Each coil of a servo stator needs insulation along both its sides, from the iron and from the coil next to it. One of your parts serves one side; with 24 in a motor, we need 120,000 a year.

Take the motor's axis as datum, with the tooth along x. The tooth is 15 wide. Its slot runs from x = 55.5 at the shoe to x = 72.5 at the yoke, and the middle of the slot lies 15° from the tooth. The stack is 146 long. At each end a plastic saddle 2.5 thick sits on the tooth, between two lips whose inner faces are at x = 55.5 and 72.5; your part should also locate these saddles.

The coil, of 1.7 mm wire, is wound on the loose tooth. The winding runs at about 127 °C, with a trip at 145, on a 220 V class drive. Every tenth of thickness costs copper.

A film 0.25 mm thick takes little from the slot and can wrap the coil's side on all four faces. PPSU keeps its shape well above the 145 °C trip, and folds hot over a form after it is cut on a steel-rule die.

The section follows yoke, tooth and shoe, then turns back along the middle of the slot. That last flap is left open while the coil is wound and is shut over the finished wire, so one piece parts the coil from the iron and from the next phase. It stays 0.1 mm short of the slot's middle, which gives neighbouring segments room to close.

The length is 151, or 2.5 more than the stack at each end. These ends stand between the lips of both saddles and locate them, and they lengthen the path from wire to iron. The folds have an outer radius of 0.5, twice the film's thickness.

The model, in CadQuery:

```python
"""Slot liner. It stands out between the lips of both bobbins, which it locates."""

from math import cos, radians, tan
import cadquery as cq

STACK_L = 146
TEETH = 12
TOOTH_W = 15
SHOE_BACK = 55.5
SLOT_FLOOR = 72.5
LINER_T = 0.25
LINER_GAP = 0.1
BOBBIN_T = 2.5


def lean(depth, angle):
    """How far a line at that angle to x moves sideways over that depth."""
    return depth * tan(radians(angle))


def prism(points, height):
    """A closed outline, extruded; a third number rounds that corner."""
    body = cq.Workplane("XY").polyline([p[:2] for p in points]).close().extrude(height)
    for x, y, radius in (p for p in points if len(p) == 3):
        body = body.edges(cq.selectors.NearestToPointSelector((x, y, height / 2))).fillet(radius)
    return body


def slot_edge(x, inset):
    """How far a segment reaches beside its tooth's middle at x, less that inset from the middle of the slot."""
    return lean(x, 180 / TEETH) - inset / cos(radians(180 / TEETH))


def liner_corners(inset):
    """Round one side of a coil: along yoke, tooth and shoe, and folded over the finished coil to part it from the next phase."""
    inner, outer, flank, end, fold = SHOE_BACK + inset, SLOT_FLOOR - inset, TOOTH_W / 2 + inset, SLOT_FLOOR - 2 * LINER_T, 2 * LINER_T - inset
    return [(outer, slot_edge(SLOT_FLOOR - LINER_T, LINER_GAP)), (outer, flank, fold), (inner, flank, fold), (inner, slot_edge(inner, LINER_GAP + inset), fold),
            (end, slot_edge(end, LINER_GAP + inset))]


result = prism(liner_corners(0) + liner_corners(LINER_T)[::-1], STACK_L + 2 * BOBBIN_T)
```
